Two of these join the lifting links of a manipulator to its elbow head, one at the end of each link, and 120 are needed a year. From the middle of the joint, two bearings of 25 mm bore fill 19.4 to 40 mm on either side and each can load the pin with 6 kN; a sleeve of 25.2 mm bore keeps their inner rings apart; the head's 6 mm side plates begin at 45 mm, bushes of 25 mm bore sit in their holes and reach in to the inner rings, and the stack ends at 51 mm on one side and 52 mm on the other. The whole stack must be clamped endwise, nothing may stand out more than 12 mm beyond it, the pin goes in by hand from one side, and the joint rocks through 71° in dusty air.

The bearings do the turning, so the pin stands still and only has to be straight, strong and easy to slide in. It is turned from C45 and ground to 24.98 mm, which leaves 0.02 mm in the 25 mm bores, and then blackened.

Each bearing's load acts 18.3 mm from the middle of its side plate. That bends the pin with at most 110 N·m. Over the 1,490 mm³ left around a 10 mm thread this is 74 MPa.

The pin is 101.4 mm long and the stack 103 mm. Being 1.6 mm short, it lets a screw and washer at each end squeeze the bushes, inner rings and sleeve, not the pin itself. Both ends have M10 threads 27 mm deep. A head turned on one end would need thicker bar, a forged one would need dies, and neither would clamp better. Chamfers of 1 mm lead the pin through the bearings.

The part in CadQuery (millimetres):

```python
"""Tip pin."""

from math import radians, tan
import cadquery as cq

PITCH = {4: 0.7, 5: 0.8, 6: 1, 8: 1.25, 10: 1.5, 12: 1.75, 20: 2.5}
PIN_D = 25
PIN_THREAD_DEPTH = 27
PIN_FIT = PIN_D - 0.02
CHEEK_IN, CHEEK_T = 45, 6


def tapped(d, depth):
    """Blind tapped holes that go down from z = 0 of a face: the thread, then the tap drill's run-out and point."""
    core, deep = (d - PITCH[d]) / 2, depth + 3 * PITCH[d]
    return (
        cq.Workplane("XZ")
        .polyline([(0, 0), (d / 2, 0), (d / 2, -depth), (core, -depth), (core, -deep), (0, -deep - core * tan(radians(31)))])
        .close()
        .revolve(360, (0, 0), (0, 1))
    )


TIP_PIN_L = 2 * (CHEEK_IN + CHEEK_T) - 0.6
d = PIN_FIT
length = TIP_PIN_L

hole = tapped(10, PIN_THREAD_DEPTH).translate((0, 0, length / 2))

result = (
    cq.Workplane("XY")
    .circle(d / 2)
    .extrude(length / 2, both=True)
    .faces("<Z or >Z")
    .edges()
    .chamfer(1)
    .cut(hole)
    .cut(hole.rotate((0, 0, 0), (1, 0, 0), 180))
)
```
